- Belly, motor seats and feet of a 14.7 g quadcopter; 100,000 a year.
- Datum: floor under the centre, z up.
- Main board: X-shaped, arms about 8 mm wide, each ending in a ring 9.7 mm across round its motor, underside at z 12. Four 1.2 x 5 mm screws, heads 2.3 mm, enter from below, 16.5 out on the diagonals.
- Motors: four, 6 mm across, upright at (±17, ±17), bases at z 5.7. Each turns against its seat with 0.3 mN m and takes 15 N downward. Leads rise inboard, 19.9 from the centre.
- Battery: 19 x 17 mm, z 2.8 to 9.8, centred; it needs air.
- Camera: 6 mm square block, 2 mm deep, back at y -9.3; 5 mm barrel to y -14.8; axis at z 12.8. Hold the lower half.
- Switch: knob at -x under the board, 1.5 mm travel along y.
- Top shell's lugs: 3.6 mm wide, reaching 5.4 beyond each motor axis, z 12.8 to 13.7.
- Knocks: 8 N on a foot or the nose.

One ABS moulding does all of this without a slide. The clip at each arm's end is a loop: two legs and a bar that springs 0.3 mm over the lug. The window under the bar lets the two mould halves meet through it.

Each motor stands on a ledge left in two arcs, about 7.8 mm² in all, so 15 N presses at about 2 MPa. Three ribs squeeze the can by 0.045 mm; they resist only 0.3 mN m / 3 mm = 0.1 N. A channel beside each seat takes the leads up.

The battery box leaves 0.5 mm all round, with eight wall slots and four floor vents for air. Its floor is 1.85 mm off the ground.

Each foot is two prongs. An 8 N knock on a 4.3 mm lever gives about 24 MPa at the root, acceptable for a moment. The nose is still to be tested.

CAD program (CadQuery, mm):

```python
"""Lower shell."""

import math
import cadquery as cq

MOTOR_XY = 17
ARM = MOTOR_XY * math.sqrt(2)
ARM_TURNS = (45, 135, 225, 315)
SIDE_TURNS = (0, 90, 180, 270)
WALL = 0.9  # least wall in ABS
CURVED_WALL = 1
DRAFT = 1
SLOPE = math.tan(math.radians(DRAFT))
SHUT_OFF = 3  # draft where a mould's steel shuts on steel
LEAD_IN = 0.4
FIT = 0.1  # on each side of a moulded face
BOARD_T = 0.8
BOARD_Z = 12  # rim of the lower shell
SEAM_Z = BOARD_Z + BOARD_T  # rim of the upper shell
RIM = [(7.9, 7.9), (11, 5.4), (14.6, 3.75), (17.5, 4.1), (20.4, 3.9), (24, 3.2)]  # u, half width
KEEL = [(0, 2.6), (24, 2.6)]  # u, depth under the rim
KEEL_FULL = 3  # 2 is an ellipse, more is squarer
ARM_END, END_FULL = 22.8, 22
KEEL_LEVELS = (0, 0.2, 0.4, 0.58, 0.73, 0.85, 0.93, 0.975)
MOTOR_D = 6
MOTOR_Z = 5.7
BORE_R = 3.075
RIB_R, RIB_GRIP, RIB_TOP = 0.5, 0.045, 8.6  # three crush ribs in each cup hold the can against turning
POD_R = 5
LUG_H = 0.9
LOOP_IN, LOOP_OUT, LOOP_TOP = 5.1, 6.2, 15.1
LOOP_W, LOOP_LEG, LOOP_ROUND, LOOP_LEAD, LOOP_END_U = 8, 1.3, 0.9, 0.55, 3.8
LOOP_ROOT, LOOP_KNEE = (5.7, 9.2), 10.5  # the root is as thick as the leg
BAR_Z, RELIEF_U = SEAM_Z + LUG_H + 2 * FIT, 2.6
CUP_Z, TUBE_R, TUBE_Z = BOARD_Z - KEEL[0][1], 4.05, MOTOR_Z - WALL
PAN_Z = CUP_Z + CURVED_WALL
HEEL_Z = 6.2  # the tube ends higher on its outer side
LEDGE_R = 2.2
PRONG_W, PRONG_TIP_W, PRONG_ROUND = 4, 3.2, 1.2
PRONG_GAP, PRONG_TIP_GAP = 4.45, 5
CHANNEL_W, CHANNEL_R, CHANNEL_Z = 2.3, 4.7, 5.6  # way of the motor leads
SCREW_U, SCREW_Z = 16.5, 10.7
CLEAR_D = 1.4
SEAT_D = 2.6
LENS_D = 5
LENS_Y = -14.8
BLOCK_W, BLOCK_Y, BLOCK_L = 6, -9.3, 2
HOOD_W, HOOD_Y, HOOD_R, HOOD_END, HOOD_CHAMFER = 8.1, -12.3, 3.95, -14.5, 0.7
HOOD_L = BLOCK_Y - HOOD_Y - 0.2
BOX_L, BOX_W, BOX_Z, BOX_ROUND, BOX_DRAFT = 21.9, 19.9, 1.85, 1.3, 0.6
BOX_WALL = 0.95
BOX_CORNER = 5  # the mouth of the box is flared over this length at each corner
SLOT_AT, SLOT_W, SLOT_TOP, SLOT_IN = 3.75, 3, 6.6, 1.35
VENT_R, VENT_W, VENT_ARC = 5.2, 1.2, 44
SWITCH_SIZE = (2.6, 6.7, 1.4)
SWITCH_X = -9.8
KNOB_SIZE, KNOB_TRAVEL = (2.5, 1.4, 0.8), 1.5


def on_arms(part, u):
    """One copy on each arm, x pointing outward."""
    shape = part.val()
    return cq.Workplane("XY").polarArray(u, ARM_TURNS[0], 360, len(ARM_TURNS)).eachpoint(lambda loc: shape.moved(loc))


def faired(rows, x):
    """A smooth curve through rows of (x, y), level at both ends."""
    x = min(max(x, rows[0][0]), rows[-1][0] - 1e-9)
    k = sum(row[0] <= x for row in rows) - 1
    rates = [0, *((c[1] - a[1]) / (c[0] - a[0]) for a, c in zip(rows, rows[2:])), 0]
    (x0, y0), (x1, y1) = rows[k], rows[k + 1]
    t, step = (x - x0) / (x1 - x0), x1 - x0
    return (1 + 2 * t) * (1 - t) ** 2 * y0 + t * t * (3 - 2 * t) * y1 + step * t * (1 - t) * ((1 - t) * rates[k] - t * rates[k + 1])


def contour(level, wall=0.0):
    """Points round the body, level away from its rim and wall inside its skin."""
    girths = [(math.hypot(u, v), 2 * u * v) for u, v in RIM]

    def spread(r):  # 1 between two arms, 0 on an arm's middle line
        left = 1 - (level / (faired(KEEL, r) - wall)) ** KEEL_FULL - (r / (ARM_END - wall)) ** END_FULL
        return max(left, 0) ** (1 / KEEL_FULL) * (faired(girths, r) - 2 * r * (wall + SLOPE * level)) / r**2

    def reach(goal):
        near, far = 0.01, ARM_END
        for _ in range(40):
            middle = (near + far) / 2
            near, far = (middle, far) if spread(middle) > goal else (near, middle)
        return far

    waist, tip, steps = reach(1), reach(0), 8
    radii = [waist + (tip - waist) * math.sin(math.pi / 2 * k / steps) ** 2 for k in range(steps + 1)]
    eighth = [(r, math.degrees(math.asin(min(spread(r), 1))) / 2) for r in radii]
    quarter = [(r, -a) for r, a in eighth] + eighth[-2:0:-1]
    return [(r * math.cos(math.radians(turn + a)), r * math.sin(math.radians(turn + a))) for turn in ARM_TURNS for r, a in quarter]


def contour_wire(points, z=0):
    edge = cq.Edge.makeSpline([cq.Vector(x, y, z) for x, y in points], periodic=True, parameters=list(range(len(points) + 1)))
    return cq.Wire.assembleEdges([edge])


def body(wall=0.0):
    """The X below the board, lofted through its contours; with a wall, the room inside it."""
    depth = KEEL[0][1] - wall
    wires = [contour_wire(contour(level * depth, wall), BOARD_Z - level * depth / KEEL_LEVELS[-1]) for level in KEEL_LEVELS]
    return cq.Workplane(obj=cq.Solid.makeLoft(wires))


def turned(points):
    """A ring or plug about z from its half section (r, z)."""
    return cq.Workplane("XZ").polyline(points).close().revolve(360, (0, 0, 0), (0, 1, 0))


def drafted(length, width, z0, z1, radius=0.0, taper=DRAFT, at=(0, 0)):
    """A block that has its size at z0 and narrows toward z1."""

    def outline(z, inset=0.0):
        sketch = cq.Sketch().rect(length - 2 * inset, width - 2 * inset)
        if radius:
            sketch = sketch.vertices().fillet(radius - inset).reset()
        return sketch.moved(cq.Location(cq.Vector(*at, z)))

    if z1 > z0 and (radius or taper >= 0):
        return cq.Workplane("XY").placeSketch(outline(z0)).extrude(z1 - z0, taper=taper)
    # a loft keeps the corners of a widening block sharp
    return cq.Workplane("XY").placeSketch(outline(z0), outline(z1, abs(z1 - z0) * math.tan(math.radians(taper)))).loft()


def pin(d, z0, z1, taper=DRAFT):
    """A round pin that has its size at z0 and narrows toward z1."""
    return turned([(0, z0), (d / 2, z0), (d / 2 - abs(z1 - z0) * math.tan(math.radians(taper)), z1), (0, z1)])


def barrel(radius, y0, y1, edge=0.0):
    """Half a cylinder round the lens, its front edge chamfered."""
    front = [(radius, y1 + edge), (radius - edge, y1)] if edge else [(radius, y1)]
    return (
        cq.Workplane("XY", origin=(0, 0, SEAM_Z))
        .polyline([(0, y0), (radius, y0), *front, (0, y1)])
        .close()
        .revolve(180, (0, 0, 0), (0, 1, 0))
    )


def loop_window():
    """The room between a clip loop's legs, under its bar."""
    half, root_z = LOOP_W / 2 - LOOP_LEG, LOOP_ROOT[1]
    lean = math.tan(math.radians(SHUT_OFF)) * (BAR_Z - root_z)
    return (
        cq.Workplane("YZ")
        .polyline([(-half, root_z), (half, root_z), (half - lean, BAR_Z), (lean - half, BAR_Z)])
        .close()
        .extrude(LOOP_OUT + 1)
        .edges("|X and >Z")
        .fillet(0.3)
    )


def loop_inside():
    """The room that the loop stands outside of, with the lead-in of its bar and the lands at its ends."""
    mouth, top = LOOP_IN + LOOP_LEAD, LOOP_TOP + 0.1
    inside = turned([(0, PAN_Z), (LOOP_IN - 0.06, PAN_Z), (LOOP_IN, LOOP_TOP - LOOP_LEAD - 0.1), (mouth, LOOP_TOP), (mouth, top), (0, top)])
    return inside.union(drafted(2 * LOOP_END_U, LOOP_W + 0.4, PAN_Z, top, taper=-DRAFT))


def clip_loop():
    """Two legs and a bar that springs over the upper shell's lug."""
    half, root_z, lean = LOOP_W / 2, LOOP_ROOT[1], SLOPE * (LOOP_TOP - BOARD_Z)
    ring = (
        turned([(LEDGE_R, root_z), LOOP_ROOT, (LOOP_OUT - lean, LOOP_KNEE), (LOOP_OUT, BOARD_Z), (LOOP_OUT - lean, LOOP_TOP), (LEDGE_R, LOOP_TOP)])
        .edges(">Z")
        .edges(cq.selectors.RadiusNthSelector(-1))
        .fillet(0.35)
    )
    side = [(half - lean, root_z), (half, BOARD_Z), (half - lean, LOOP_TOP + 0.1)]
    front = (
        cq.Workplane("YZ")
        .polyline([*side, *[(-v, z) for v, z in reversed(side)]])
        .close()
        .extrude(LOOP_OUT + 1)
        .edges("|X and >Z")
        .fillet(LOOP_ROUND)
    )
    return ring.intersect(front).cut(loop_inside()).cut(loop_window())


def loop_relief():
    """The cup's wall stands back behind the loop, and lets a lamp at the arm's tip shine out."""
    return drafted(2 * (POD_R - RELIEF_U), 2 * POD_R, PAN_Z, LOOP_TOP, taper=-DRAFT, at=(POD_R, 0))


def foot():
    """Two prongs that stand across the arm."""
    gap = (
        cq.Workplane("YZ")
        .polyline([(-PRONG_TIP_GAP / 2, 0), (PRONG_TIP_GAP / 2, 0), (PRONG_GAP / 2, TUBE_Z), (-PRONG_GAP / 2, TUBE_Z)])
        .close()
        .extrude(TUBE_R, both=True)
    )
    side = (
        cq.Workplane("XZ")
        .polyline([(-PRONG_TIP_W / 2, 0), (PRONG_TIP_W / 2, 0), (PRONG_W / 2, TUBE_Z), (-PRONG_W / 2, TUBE_Z)])
        .close()
        .extrude(TUBE_R + 1, both=True)
        .edges("|Y and <Z")
        .fillet(PRONG_ROUND)
    )
    return turned([(0, 0), (TUBE_R - 0.3, 0), (TUBE_R - 0.07, TUBE_Z), (0, TUBE_Z)]).cut(gap).intersect(side)


def cell_box(wall=0.0):
    """The box under the boards; with a wall, the room inside it."""
    top = BOARD_Z if wall else BOARD_Z - 0.4
    box = drafted(BOX_L - 2 * wall, BOX_W - 2 * wall, BOX_Z + wall, top, BOX_ROUND - wall, -BOX_DRAFT)
    return box if wall else box.faces("<Z").edges().fillet(WALL)


def box_mouth():
    """Lead-in of the cell: at the box's corners, and where its end walls rise to the rim."""
    length, width = (size - 2 * BOX_WALL + 2 * FIT for size in (BOX_L, BOX_W))
    return (
        drafted(length, width, PAN_Z - LEAD_IN - FIT, PAN_Z + 2 * FIT, taper=-40)
        .cut(cq.Workplane("XY").box(length - 2 * BOX_CORNER, 2 * BOX_W, 2 * BOARD_Z))
        .cut(cq.Workplane("XY").box(2 * BOX_L, width - 2 * BOX_CORNER + 3, 2 * BOARD_Z))
        .union(drafted(length, width - BOX_CORNER, BOARD_Z - LEAD_IN - FIT, BOARD_Z, taper=-40))
    )


def vent():
    """A curved slot under the cell, its middle on the x axis."""
    c, s = math.cos(math.radians(VENT_ARC / 2)), math.sin(math.radians(VENT_ARC / 2))
    near, far = VENT_R - VENT_W / 2, VENT_R + VENT_W / 2
    tip_x, tip_y = VENT_R * c - VENT_W / 2 * s, VENT_R * s + VENT_W / 2 * c
    return (
        cq.Workplane("XY", origin=(0, 0, BOX_Z - 0.1))
        .moveTo(near * c, -near * s)
        .threePointArc((near, 0), (near * c, near * s))
        .threePointArc((tip_x, tip_y), (far * c, far * s))
        .threePointArc((far, 0), (far * c, -far * s))
        .threePointArc((tip_x, -tip_y), (near * c, -near * s))
        .close()
        .extrude(BOX_WALL + 0.2)
    )


def lower_skin():
    cup = (
        cq.Workplane("XZ")
        .moveTo(TUBE_R, CUP_Z + 0.05)
        .lineTo(TUBE_R - 0.07, TUBE_Z)
        .lineTo(0, TUBE_Z)
        .lineTo(0, BOARD_Z)
        .lineTo(POD_R, BOARD_Z)
        .lineTo(POD_R - 0.15, PAN_Z)
        .radiusArc((TUBE_R, CUP_Z + 0.05), 0.95)
        .close()
        .revolve(360, (0, 0, 0), (0, 1, 0))
        .union(drafted(CHANNEL_R + CURVED_WALL, CHANNEL_W + 2 * CURVED_WALL, PAN_Z, CHANNEL_Z, 1.2, at=(-(CHANNEL_R + CURVED_WALL) / 2, 0)))
        .union(foot())
        .cut(drafted(TUBE_R, 2 * POD_R, TUBE_Z, HEEL_Z, at=((PRONG_W + TUBE_R) / 2, 0)))
        .cut(loop_relief())
        .union(clip_loop())
    )
    hood_at = (0, HOOD_Y + HOOD_L / 2)
    skin = (
        body()
        .union(on_arms(cup, ARM))
        .union(cell_box())
        .union(drafted(HOOD_W, HOOD_L, BOARD_Z, SEAM_Z - HOOD_W / 2, at=hood_at))  # cradle of the camera
        .union(drafted(HOOD_W, HOOD_L, BOARD_Z, SEAM_Z, taper=0, at=hood_at))
        .union(barrel(HOOD_R, HOOD_Y + 1, HOOD_END, HOOD_CHAMFER / 2))
        .cut(on_arms(pin(SEAT_D + 0.08, CUP_Z - 1, SCREW_Z), SCREW_U))  # seats of the screw heads
    )
    slot = drafted(2 * SLOT_IN, SLOT_W, BOX_Z - 0.5, SLOT_TOP, taper=SHUT_OFF)
    for turn, half in zip(SIDE_TURNS, (BOX_L / 2, BOX_W / 2) * 2):  # cooling slots
        for way in (1, -1):
            skin = skin.cut(slot.translate((half, way * SLOT_AT, 0)).rotate((0, 0, 0), (0, 0, 1), turn))
    return skin


def lower_hollow():
    cup = turned([(0, TUBE_Z - 0.2), (LEDGE_R, TUBE_Z - 0.2), (LEDGE_R + 0.02, MOTOR_Z), (BORE_R, MOTOR_Z), (BORE_R + 0.05, PAN_Z - 0.5), (BORE_R + 0.5, PAN_Z),
                  (POD_R - WALL - 0.2, PAN_Z), (POD_R - CURVED_WALL, BOARD_Z), (0, BOARD_Z)])
    rib = turned([(0, MOTOR_Z), (RIB_R, MOTOR_Z), (RIB_R, RIB_TOP), (RIB_R / 2, RIB_TOP + 1.2), (0, RIB_TOP + 1.2)])
    pocket, boss = BLOCK_L + 1, CLEAR_D / 2 + WALL
    pocket_at = (0, BLOCK_Y - BLOCK_L - FIT + pocket / 2)
    funnel = (  # it leads the motor's leads into their channel
        drafted(CHANNEL_R + 2 * FIT, CHANNEL_W + 2 * LEAD_IN, BOARD_Z, PAN_Z - 2 * LEAD_IN, at=(-CHANNEL_R / 2, 0))
        .faces("<Z")
        .edges()
        .chamfer(LEAD_IN + 2 * FIT)
    )
    cup = cup.union(drafted(CHANNEL_R, CHANNEL_W, BOARD_Z, TUBE_Z - 0.2, 0.5, at=(-CHANNEL_R / 2, 0))).union(funnel)
    for turn in (0, 120, 240):
        cup = cup.cut(rib.translate((MOTOR_D / 2 - RIB_GRIP + RIB_R, 0, 0)).rotate((0, 0, 0), (0, 0, 1), turn))
    screw_boss = turned([(0, CUP_Z), (SEAT_D / 2 + 1, CUP_Z), (SEAT_D / 2 + 0.95, SCREW_Z + 0.35), (boss + 0.02, SCREW_Z + 1.1), (boss, BOARD_Z), (0, BOARD_Z)])
    return (
        body(CURVED_WALL)
        .union(on_arms(cup, ARM))
        .cut(on_arms(screw_boss, SCREW_U))  # bosses under the board
        .union(on_arms(pin(CLEAR_D, BOARD_Z, CUP_Z, taper=0), SCREW_U))
        .union(cell_box(BOX_WALL))
        .union(box_mouth())
        .union(on_arms(vent(), 0))  # vents under the cell
        .cut(drafted(HOOD_W, HOOD_L, BOARD_Z, CUP_Z, taper=-DRAFT, at=(0, HOOD_Y + HOOD_L / 2)))  # cheeks beside the camera
        .union(drafted(BLOCK_W + 2 * FIT, pocket, SEAM_Z, SEAM_Z - BLOCK_W / 2 - FIT, at=pocket_at))
        .union(drafted(BLOCK_W + FIT, pocket - FIT, SEAM_Z - 2 * LEAD_IN, SEAM_Z, taper=-30, at=pocket_at))  # lead-in of the camera
        .union(barrel(LENS_D / 2 + FIT, BLOCK_Y - 1, LENS_Y))
        .union(drafted(3, KNOB_SIZE[1] + KNOB_TRAVEL + 6 * FIT, BOARD_Z, BOARD_Z - SWITCH_SIZE[2], at=(SWITCH_X - 1, 0)))  # opening of the switch
    )


skin = lower_skin()
hollow = lower_hollow()

result = skin.cut(hollow)
```
